A spring pushes a robot track's front idler forward; this part carries the idler's axle and slides. Datum: the axle's centre, x rearward, y across, in mm.

- Axle 11.97, clamped between collars at y ±37.5. Wheels bear at y ±62, with up to 1,105 N each.
- Guide strips 24.4 apart in height, outboard of y ±27.4, from x 12 to 88. Between them the guide's mouth is 20.6 high.
- Coil spring: 45 outside, 32 inside, from x 10 to a wall at x 80. It gives 1,620 N, and 2,320 drawn back.
- An M10 screw on the axis ends at x 24. Its cross nut, 15.8 diameter and 20 long, stands at x 35. The nut must let this part go 3 back and 15 forward, and pull it 12 back; the screw's collar stands at x 76.
- Mud; slides constantly. 120 a year.

Everything hangs on one bridge round the axle, so I mill the part in one piece from 6061 plate.

Two cheeks, 10 mm thick and 24 high, run back 76 mm between the strips with 0.2 mm of play above and below. The middle is only 20 mm high, to pass the guide's mouth. The spring stands on the bridge at x 10.

A prong reaches back inside the spring. At 24 x 20 mm its diagonal is 31.2, just under the spring's 32. A slot 33.8 mm long lets the nut float by 3 and 15 mm. Its end wall, 6 mm thick with the bore through it, takes the 2,320 N at about 105 MPa. The prong ends at x 64 and so meets the screw's collar after 12 mm. An 11 mm bore clears the screw.

At the bridge, 1,105 N a wheel gives roughly 35 MPa. Radii of 4.5 mm ease the inner corners.

The part in FreeCAD (millimetres):

```python
"""Idler fork. Two cheeks slide in the guide; the spring stands on the bridge between them, round the prong."""

import FreeCAD as App
import Part
from FreeCAD import Vector

CLEAR = {3: 3.4, 4: 4.5, 5: 5.5, 6: 6.6, 8: 9, 10: 11}  # ISO 273 clearance holes
WHEEL_BEARING = (12, 28, 12)  # 3001-2RS
PLATE_OUT = 37.5
RECOIL, TAKE_UP, DRAW_BACK = 3, 15, 12  # the fork's travel back and forward, and how far the nut draws it back for a change of track
FORK_NOSE = 13
FORK_SEAT = 10
FORK_L = 76
FORK_H = 24
FORK_CHEEK = 10
FORK_R = 4.5
FORK_WAIST = 20  # the cheeks stand above and below it, as rails on the liners
PRONG_W, PRONG_NECK, PRONG_FLARE, PRONG_SLOT = 24, 16, (19, 26), 16  # it stands inside the spring
BARREL_D, BARREL_X = 15.8, 35  # the jack screw's nut
GUIDE_X = (12, 88)
GUIDE_WEB = 8
JACK_M = 10
JACK_THREAD = 52
JACK_COLLAR_T = 4


def block(x, y, z):
    corner = Vector(min(x), min(y), min(z))
    return Part.makeBox(abs(x[1] - x[0]), abs(y[1] - y[0]), abs(z[1] - z[0]), corner)


FORK_IN = PLATE_OUT - FORK_CHEEK
JACK_X = GUIDE_X[1] - GUIDE_WEB
JACK_TIP = -JACK_COLLAR_T - JACK_THREAD
PRONG_L, PRONG_FLOOR = JACK_X - JACK_COLLAR_T - DRAW_BACK, JACK_X + JACK_TIP - DRAW_BACK  # drawn back, its end meets the screw's collar


def fork_plan():
    half = [(-FORK_NOSE, PLATE_OUT), (FORK_L, PLATE_OUT), (FORK_L, FORK_IN), (FORK_SEAT, FORK_IN), (FORK_SEAT, PRONG_NECK / 2),
            (PRONG_FLARE[0], PRONG_NECK / 2), (PRONG_FLARE[1], PRONG_W / 2), (PRONG_L, PRONG_W / 2)]
    points = [*half, *((x, -y) for x, y in half[::-1]), half[0]]
    return Part.Face(Part.makePolygon([Vector(x, y, -FORK_H / 2) for x, y in points]))


def prong_slot():
    r = PRONG_SLOT / 2
    x0 = BARREL_X - BARREL_D / 2 - RECOIL
    x1 = BARREL_X + BARREL_D / 2 + TAKE_UP
    z = -FORK_H / 2
    a, b = Vector(x0 + r, -r, z), Vector(x1 - r, -r, z)
    c, d = Vector(x1 - r, r, z), Vector(x0 + r, r, z)
    return Part.Face(Part.Wire([
        Part.LineSegment(a, b).toShape(),
        Part.Arc(b, Vector(x1, 0, z), c).toShape(),
        Part.LineSegment(c, d).toShape(),
        Part.Arc(d, Vector(x0, 0, z), a).toShape(),
    ]))


fork = fork_plan().extrude(Vector(0, 0, FORK_H))
corners = [e for e in fork.Edges
           if e.BoundBox.ZLength > FORK_H / 2 and FORK_SEAT - 1 < e.CenterOfMass.x < PRONG_FLARE[0] + 1]
fork = fork.makeFillet(FORK_R, corners)
fork = fork.cut(prong_slot().extrude(Vector(0, 0, FORK_H)))
for way in (-1, 1):
    fork = fork.cut(block((-FORK_NOSE, FORK_L), (-FORK_IN, FORK_IN), (way * FORK_WAIST / 2, way * FORK_H / 2)))
fork = fork.cut(Part.makeCylinder(WHEEL_BEARING[0] / 2, 2 * PLATE_OUT, Vector(0, -PLATE_OUT, 0), Vector(0, 1, 0)))

jack_r = CLEAR[JACK_M] / 2
point = 0.18 * CLEAR[JACK_M]
fork = fork.cut(Part.makeCylinder(jack_r, PRONG_L - PRONG_FLOOR, Vector(PRONG_FLOOR, 0, 0), Vector(1, 0, 0)))
fork = fork.cut(Part.makeCone(0, jack_r, point, Vector(PRONG_FLOOR - point, 0, 0), Vector(1, 0, 0)))

result = fork.removeSplitter()
Part.show(result)
```
